The rear half of a crusher's casing is drawn open and pushed shut by a cylinder whose rod is pinned between two of these pieces, one above and one below, 27 mm apart. With the middle of the back wall's rear face as datum, the upright M24 pin is 55 mm behind the wall, the rod's eye has a radius of 34 mm, and the side walls that should receive the force have their inner faces 388 mm to either side. The cylinder pulls with up to 21.5 kN and pushes with up to 31 kN, shared by the pair; 120 pieces a year are needed, for use outdoors.

Pushed by the pin alone, the thin back wall would bulge. I treat each piece as a beam across the wall, 776 mm long, with 15.6 kN at its middle. That is a moment of 3.0 kN m.

The beam is 15 mm S235 plate, cut flat and welded to the wall edge-on. It is 95 mm deep over the middle 100 mm and tapers to 30 mm at the ends, as the moment does. At the 25 mm pin hole the stress is about 150 MPa, and along the taper it stays near 135 MPa or below, even if the wall gives no help. S235 yields at 235 MPa.

Behind the hole 27.5 mm of steel is left to take the pull. The rod's eye clears the wall by 21 mm.

The model, in CadQuery:

```python
"""Back rib, lying flat with its underside at z = 0.

x runs rearward, and the back wall's rear face is at x = 1190, not at 0; the middle of the wall is at y = 0.
"""

import cadquery as cq

PLATE = 12
FLANGE = 15
M24_HOLE = 25
HALF = 400
INNER = HALF - PLATE
BACK_X = 1190
RAM_X = (1245, 2605)

half = [(BACK_X, INNER), (BACK_X + 30, INNER), (RAM_X[0] + 40, 50)]

result = (
    cq.Workplane("XY")
    .polyline([(x, -y) for x, y in half] + half[::-1])
    .close()
    .moveTo(RAM_X[0], 0)
    .circle(M24_HOLE / 2)
    .extrude(FLANGE)
)
```
